We need the front wall of a fixed carriage through which a vertical beam runs. Datum: the rail's centre line at carriage mid-height.

- Two guide blocks, 34 mm wide and 61.4 mm long, sit 83 mm above and below, each with M4 threads on a 26 mm square, 5 mm deep. Each pulls, pushes or shoves sideways with up to about 1 kN.
- A mounting plate meets the wall's edge 19 mm to the left. Its M6 screws come 20 and 123 mm up and down and reach in 12 mm; it has holes for 6 mm pins 40 mm up and down.
- A motor plate meets the other edge, 80 mm to the right. Its M5 screws come at 0, 50 and 100 mm up and down and reach in 9.5 mm; pins go 115 mm up and down.
- All these lie in a plane 2 mm outside the blocks' mounting faces.

Pinion and rack teeth show 60 to 67 mm to the right, the pinion 70 mm up. They need greasing through closable openings. The carriage is 260 mm tall. 300 a year.

Everything hangs on where the edge screws run. A 12 mm plate centred on their plane leaves 3 mm on each side of an M6 thread. Its inner face then lies 4 mm inside the blocks' mounting faces, so I mill two seats 4 mm deep. Each ends in a shoulder against which the block's edge is pushed, and that aligns the plate with the rail.

The plate is 99 × 260 mm, milled from 6061-T6 and anodised. The block screws are sunk 4.4 mm from outside. The pins are pressed 10 mm into the edges.

For greasing there are two shallow windows, 90 × 16 mm and 2.2 mm deep, to hold a cover. Each has two through slots of 28 × 8 mm, which lie just beyond the beam's face, over the teeth. One long slot would cut the last 2 mm off the M5 threads at 50 mm up and down; those end in the bridge between the two.

The model, in build123d:

```python
"""Front plate, seen from outside: x = 0 lies 20 mm right of the rail's centre line, y = 0 at mid-height with y up."""

from typing import NamedTuple
from build123d import *

PITCH = {3: 0.5, 4: 0.7, 5: 0.8, 6: 1.0, 8: 1.25, 12: 1.5}
CLEAR = {3: 3.4, 4: 4.5, 5: 5.5, 6: 6.6, 8: 9}
SINK = {3: 6, 4: 8, 5: 9.5, 6: 11, 8: 14}
EDGE, REAM_LEAD = 0.5, 0.3  # chamfer on outlines, and on reamed holes
DOWEL_D = 6
DOWEL_IN = 10
RAIL_X = -20
RAIL_SEAT = 42
GUIDE_H = 28
GUIDE_W = 34
GUIDE_GRID = 26
GUIDE_SPAN = 166
CARRIAGE_L = 260
CARRIAGE_W = 156
PLATE_T = 12
INNER_Y = CARRIAGE_W / 2 - PLATE_T
SIDE_X0, SIDE_X1 = -39, 60
SEAT_DEEP, SEAT_L, SEAT_R = RAIL_SEAT + GUIDE_H - INNER_Y, 68, 3.2  # seats of the guide blocks
GUIDE_SINK = 4.4
WINDOW_X, WINDOW_SPAN, WINDOW_L, WINDOW_W = 48.5, 110, 90, 16
WINDOW_DEEP, GREASE_X, GREASE_SPAN, GREASE_L, GREASE_W = 2.2, 46, 52, 28, 8  # two greasing slots in each window
MOUNT_SCREWS_Z = (20, 123)
MOUNT_DOWEL_Z = 40
ROW_PITCH = 50
ROW_COUNT = 5
ROW_DOWEL_Z = 115


class Holes(NamedTuple):
    """Like holes in one face. kind: "tap", "ream", or "clear" for a screw of that size, counterbored by sink."""
    kind: str
    size: float
    face: Plane
    points: list
    depth: float
    blind: bool = False
    sink: float = 0
    pilot_to: float = 0
    fine: float = 0

    @property
    def pitch(self):
        return self.fine or PITCH[self.size]

    @property
    def drilled(self):
        """Depth of the pilot under a blind thread or reamed seat."""
        return self.pilot_to or self.depth + (2.5 * self.pitch if self.kind == "tap" else 1)

    @property
    def pilot(self):
        return self.size - (self.pitch if self.kind == "tap" else 0.2)

    def seats(self, place):
        """Where the heads of the screws bear, once the piece stands at place."""
        return [place * self.face.location * Pos(u, v, -self.sink) for u, v in self.points]


def grid(du, dv, u=0, v=0):
    return [(u + i * du / 2, v + j * dv / 2) for i, j in ((-1, -1), (1, -1), (1, 1), (-1, 1))]


def both(*values):
    return sorted(side * v for v in values for side in (-1, 1))


def row(pitch, count):
    return [(k - (count - 1) / 2) * pitch for k in range(count)]


def upper(z):
    return Plane.XY.offset(z)


def drill(patterns):
    """Cuts the patterns into the part that is being built."""
    for h in patterns:
        with Locations(h.face), Locations(*h.points):
            if h.kind == "clear":
                Hole(CLEAR[h.size] / 2, h.depth)
                if h.sink:
                    Hole(SINK[h.size] / 2, h.sink)
            else:
                Hole(h.size / 2, h.depth)
                if h.blind:
                    Hole(h.pilot / 2, h.drilled)
                if h.kind == "ream":
                    Cone(h.size / 2, h.size / 2 + REAM_LEAD, REAM_LEAD, align=(Align.CENTER, Align.CENTER, Align.MAX), mode=Mode.SUBTRACT)


def outline(corners):
    """A sketch through corners (u, v) or (u, v, radius), counter-clockwise."""
    with BuildSketch(mode=Mode.PRIVATE) as shape:
        Polygon(*[c[:2] for c in corners], align=None)
        for c in corners:
            if len(c) > 2:
                fillet(shape.vertices().sort_by_distance((*c[:2], 0))[0], c[2])
    return shape.sketch


def plate(corners, thickness):
    """A plate on z = 0 with both rims chamfered."""
    with BuildPart(mode=Mode.PRIVATE) as blank:
        extrude(outline(corners), thickness)
        levels = blank.edges().group_by(Axis.Z)
        chamfer(levels[0] + levels[-1], EDGE)
    return blank.part


SIDE_OUTLINE = grid(SIDE_X1 - SIDE_X0, CARRIAGE_L, (SIDE_X0 + SIDE_X1) / 2)
SIDE_FOOT = Plane((SIDE_X0, 0, PLATE_T / 2), (0, 1, 0), (-1, 0, 0))
SIDE_HEAD = Plane((SIDE_X1, 0, PLATE_T / 2), (0, 1, 0), (1, 0, 0))
SEAT_X1 = RAIL_X + GUIDE_W / 2
SEAT_OUTLINES = [[(SIDE_X0 - PLATE_T, v - SEAT_L / 2), (SEAT_X1, v - SEAT_L / 2, SEAT_R),
                  (SEAT_X1, v + SEAT_L / 2, SEAT_R), (SIDE_X0 - PLATE_T, v + SEAT_L / 2)] for v in both(GUIDE_SPAN / 2)]
GUIDE_SCREWS = Holes("clear", 4, upper(PLATE_T), [p for v in both(GUIDE_SPAN / 2) for p in grid(GUIDE_GRID, GUIDE_GRID, RAIL_X, v)],
                     PLATE_T - SEAT_DEEP, sink=GUIDE_SINK)
SIDE_HOLES = [
    GUIDE_SCREWS,
    Holes("tap", 6, SIDE_FOOT, [(v, 0) for v in both(*MOUNT_SCREWS_Z)], 14, True),
    Holes("tap", 5, SIDE_HEAD, [(v, 0) for v in row(ROW_PITCH, ROW_COUNT)], 12, True),
]
FRONT_DOWELS = [Holes("ream", DOWEL_D - 0.02, face, [(v, 0) for v in both(at)], DOWEL_IN, True)
                for face, at in ((SIDE_FOOT, MOUNT_DOWEL_Z), (SIDE_HEAD, ROW_DOWEL_Z))]
FRONT_HOLES = SIDE_HOLES + FRONT_DOWELS


def side_plate(holes):
    """Its inner face lies on z = 0; y runs along the beam."""
    with BuildPart() as side:
        add(plate(SIDE_OUTLINE, PLATE_T))
        for seat in SEAT_OUTLINES:
            extrude(outline(seat), SEAT_DEEP, mode=Mode.SUBTRACT)
        drill(holes)
    return side.part


WINDOWS = [(WINDOW_X, v) for v in both(WINDOW_SPAN / 2)]
GREASE_SLOTS = [(GREASE_X, v + along) for _, v in WINDOWS for along in both(GREASE_SPAN / 2)]

with BuildPart() as front:
    add(side_plate(FRONT_HOLES))
    for places, length, width, depth in ((WINDOWS, WINDOW_L, WINDOW_W, WINDOW_DEEP), (GREASE_SLOTS, GREASE_L, GREASE_W, PLATE_T)):
        with BuildSketch(upper(PLATE_T)):
            with Locations(*places):
                SlotOverall(length, width, rotation=90)
        extrude(amount=-depth, mode=Mode.SUBTRACT)

result = front.part
```
